The lid of a pool robot swings on two plastic arms. Each arm turns on one of these pins between two fixed lugs.

- Arm: 17 mm wide, bore 4.15 mm at its middle.
- Lugs: 3 mm thick, holes of 4.1 mm, 23.6 mm over their outer faces.
- The pin goes in from the robot's side. Its far end can be reached only from above.
- It must not work its way out, and must come out again for repair.
- Load: the lid's weight and an opening pull of about 18 N.
- Always wet, with chlorine or salt.
- Needed: 100,000 a year.

Strength hardly matters here. The arm's bore is narrowest at its middle, so the arm bends the pin halfway between the lugs, whose middles are 20.6 mm apart. Even if one pin takes the whole 18 N, that is 18 × 20.6 / 4 = 93 N mm, or 15 N/mm², and stainless 316 yields at about 200. Shear, over two sections of 12 mm², is under 1 N/mm². The holes set the diameter, 3.96 mm, which turns freely in both lugs and arm. Chlorine and salt set the material, stainless 316.

A head, 7 mm across and 1.5 mm high, stops the pin on the side it enters from. On the other side a groove, 3.2 mm across and 0.7 mm wide, takes a DIN 6799 clip. It starts 24.1 mm from the head, so 0.5 mm of play remains over the lugs and the clip goes on without force. A riveted end would hold as well but could not be undone.

The shank is 26.5 mm long, with a 0.4 mm bevel that finds the holes. At 100,000 a year the pin is cold headed from wire in two blows and the groove is rolled in, so no metal is cut away.

CAD program (OpenSCAD, mm):

```openscad
// Hinge pin.

$fn = 96;

arm_w = 17;
hinge_d = 4;
lug_t = 3;

hinge_grip = arm_w + 2 * lug_t + 1.1;
hinge_groove = 3.2;
hinge_l = arm_w + 2 * lug_t + 3.5;
hinge_head = [3.5, 1.5];

r = hinge_d / 2 - 0.02;
g = hinge_groove / 2;
head_r = hinge_head[0];
head_h = hinge_head[1];

// A half section (r, z) revolved about z.
module turned(points) {
    rotate_extrude() polygon(points);
}

turned([
    [0, -head_h], [head_r, -head_h], [head_r, 0], [r, 0],
    [r, hinge_grip], [g, hinge_grip], [g, hinge_grip + 0.7], [r, hinge_grip + 0.7],
    [r, hinge_l - 0.4], [r - 0.4, hinge_l], [0, hinge_l]
]);
```
